A quadcopter's folding arm is held to the body by this part, which sits between two plates 40 mm apart; their M3 clearance holes lie 10 mm to each side of the arm's axis, 37 and 61 mm inboard of the joint face. There it meets the arm's socket, 38.2 mm across, whose 12 mm tongue swings 90° on an upright 6 mm pin 11.5 mm to one side, with its flat outer flank 6.2 mm from the pin's axis, and whose face has an upright tapered groove, 6 mm wide and 2.3 deep with 60° between its flanks, 3 mm to the other side; a collar threaded M40 x 1.5 pulls the two together. The rotor, 394 mm out, lifts 73 N; a 15.6 x 8.1 mm plug must pass through, a 24 mm rubber bush grips its leads inboard, a weather seal closes on a 37 mm neck 20 mm inboard, and 1,200 are needed a year.

Nearly every face is round about the arm's axis, so I turn the part from 6061 and then mill the flats, slot and fork.

Two lands, 50 mm across and 8 wide, stand 24 mm apart. Milled flat to 40 mm, each gives the plates a seat 30 mm wide with M3 threads above and below. At full thrust one plate pushes and the other pulls with about 73 x 443 / 40 = 0.8 kN. Between the lands a 29 mm waist round the 24 mm bore saves weight. The bending there is at most 73 x 431 / 1,271 mm³ = 25 MPa.

The collar's thread takes the arm's bending, so the hinge can be small. Its fork is 20 mm wide, with 3.9 mm cheeks and 0.2 mm of play for the tongue. The pin is pressed in. The milled floor between its cheeks stops the folded tongue.

Two ridges, 2 mm high, key the socket. They begin 11.5 mm above and below the axis, which leaves room for a 19 x 13 mm slot. The plug passes it, and a 0.8 mm chamfer spares the leads.

The model, in CadQuery:

```python
"""Arm root. The origin lies on the arm's axis in the joint face (the butt face); z points out along the arm, x up, and the hinge pin is on the -y side."""

import math
import cadquery as cq

FOLD_OFFSET = 11.5
PITCH = {2: 0.4, 2.5: 0.45, 3: 0.5, 4: 0.7, 5: 0.8}
PLATE_GAP = 40
ROOT_END, LAND_D, LAND_W, LAND_PITCH, WAIST_D, NECK_D, ROOT_BORE = -65, 50, 8, 24, 29, 37, 24
ROOT_SCREW_Y, ROOT_TAP = 10, 7
THREAD_D = 40
THREAD_FROM = -14.5
FLANGE_D = 38.2
DRILL_POINT = 140
WIRE_SLOT, WIRE_Y, WIRE_MOUTH = (19, 13), 3, 0.8  # an XT60 plug passes the slot; its mouth in the butt face is chamfered
DOG = (6, 2)
DOG_ANGLE = 60
KNUCKLE_R, RELIEF, TONGUE_W, FORK_W, FORK_PLAY, HINGE_PIN_D = 6, 6.2, 12, 20, 0.2, 6  # folded, the tongue's flat flank lies on the root's relief
CORNER_RELIEF = (3, 1)  # holes clear the corners that a knuckle swings in: diameter, and place from both walls
LAND_Z = [ROOT_END + LAND_W / 2, ROOT_END + LAND_W / 2 + LAND_PITCH]
RELIEF_Y = RELIEF - FOLD_OFFSET


def tapped(d, depth, points, up):
    """Blind tapped holes into the flat on the side up (1 or -1), drilled three pitches deeper."""
    flat = cq.Workplane("YZ", origin=(up * PLATE_GAP / 2, 0, 0)).pushPoints(points)
    thread = flat.circle(d / 2).extrude(-up * depth)
    drill = flat.circle((d - PITCH[d]) / 2).extrude(-up * (depth + 3 * PITCH[d]))
    return thread.union(drill)


def drill_tip(d):
    return d / 2 / math.tan(math.radians(DRILL_POINT / 2))


ROOT_OUTSIDE = [(LAND_D - 1, ROOT_END), (LAND_D, ROOT_END + 0.5), (LAND_D, ROOT_END + LAND_W), (WAIST_D, ROOT_END + LAND_W), (WAIST_D, ROOT_END + LAND_PITCH),
                (LAND_D, ROOT_END + LAND_PITCH), (LAND_D, ROOT_END + LAND_PITCH + LAND_W), (NECK_D, ROOT_END + LAND_PITCH + LAND_W), (NECK_D, THREAD_FROM),
                (THREAD_D, THREAD_FROM), (THREAD_D, -RELIEF - 0.5), (THREAD_D - 1, -RELIEF), (FLANGE_D, -RELIEF), (FLANGE_D, KNUCKLE_R)]
ROOT_INSIDE = [(ROOT_BORE + 2, ROOT_END), (ROOT_BORE, ROOT_END + 1), (ROOT_BORE, THREAD_FROM), (0, THREAD_FROM + drill_tip(ROOT_BORE)), (0, KNUCKLE_R)]
ROOT_TAPS = [(side * ROOT_SCREW_Y, z) for z in LAND_Z for side in (1, -1)]


def turned(outside, inside):
    """A round piece between two profiles of (diameter, z) points that run the same way."""
    points = [(d / 2, z) for d, z in outside + inside[::-1]]
    return cq.Workplane("XZ").polyline(points).close().revolve(360, (0, 0, 0), (0, 1, 0))


def knuckle(width, back):
    """A hinge lug, round about the pin, on a floor at z = back. Its outer flank is the fold's stop."""
    foot = cq.Workplane("YZ").center(-FOLD_OFFSET, back / 2).rect(2 * RELIEF, abs(back)).extrude(width / 2, both=True)
    return (
        cq.Workplane("YZ")
        .center(-FOLD_OFFSET, 0)
        .circle(KNUCKLE_R)
        .extrude(width / 2, both=True)
        .union(foot)
        .intersect(cq.Workplane("XY").cylinder(4 * KNUCKLE_R, FLANGE_D / 2))
    )


def dog(foot, height):
    """A tapered ridge across the butt face, beside the hinge pin."""
    top = foot - 2 * height * math.tan(math.radians(DOG_ANGLE / 2))
    return (
        cq.Workplane("YZ")
        .polyline([(WIRE_Y - foot / 2, 0), (WIRE_Y + foot / 2, 0), (WIRE_Y + top / 2, height), (WIRE_Y - top / 2, height)])
        .close()
        .extrude(FLANGE_D, both=True)
        .intersect(cq.Workplane("XY").circle(FLANGE_D / 2).extrude(height))
    )


DOG_FROM = WIRE_SLOT[0] / 2 + 2
FORK_CORNERS = [(side * ((TONGUE_W + FORK_PLAY) / 2 - CORNER_RELIEF[1]), RELIEF_Y - CORNER_RELIEF[1]) for side in (1, -1)]

# flats for the plates, and the butt face
root = turned(ROOT_OUTSIDE, ROOT_INSIDE).intersect(
    cq.Workplane("XY", origin=(0, 0, ROOT_END)).rect(PLATE_GAP, 2 * LAND_D).extrude(-ROOT_END)
)

# the wire slot, and its edge in the butt face
root = root.cut(cq.Workplane("XY").center(0, WIRE_Y).slot2D(*WIRE_SLOT).extrude(THREAD_FROM))
mouth = cq.selectors.BoxSelector(
    (-WIRE_SLOT[0] / 2 - 1, WIRE_Y - WIRE_SLOT[1] / 2 - 1, -0.1),
    (WIRE_SLOT[0] / 2 + 1, WIRE_Y + WIRE_SLOT[1] / 2 + 1, 0.1),
    boundingbox=True,
)
root = root.edges(mouth).chamfer(WIRE_MOUTH)

root = root.cut(
    cq.Workplane("XY", origin=(0, RELIEF_Y - LAND_D / 2, -RELIEF)).rect(LAND_D, LAND_D).extrude(RELIEF)
)
root = root.union(dog(*DOG).cut(cq.Workplane("XY").box(2 * DOG_FROM, LAND_D, LAND_D)))
root = root.union(knuckle(FORK_W, -RELIEF).cut(cq.Workplane("XY").box(TONGUE_W + FORK_PLAY, LAND_D, LAND_D)))
root = root.cut(cq.Workplane("XY").pushPoints(FORK_CORNERS).circle(CORNER_RELIEF[0] / 2).extrude(RELIEF, both=True))

# the pin is 0.02 tight
root = root.cut(
    cq.Workplane("YZ").center(-FOLD_OFFSET, 0).circle((HINGE_PIN_D - 0.02) / 2).extrude(FLANGE_D / 2, both=True)
)
for up in (1, -1):
    root = root.cut(tapped(3, ROOT_TAP, ROOT_TAPS, up))

result = root
```
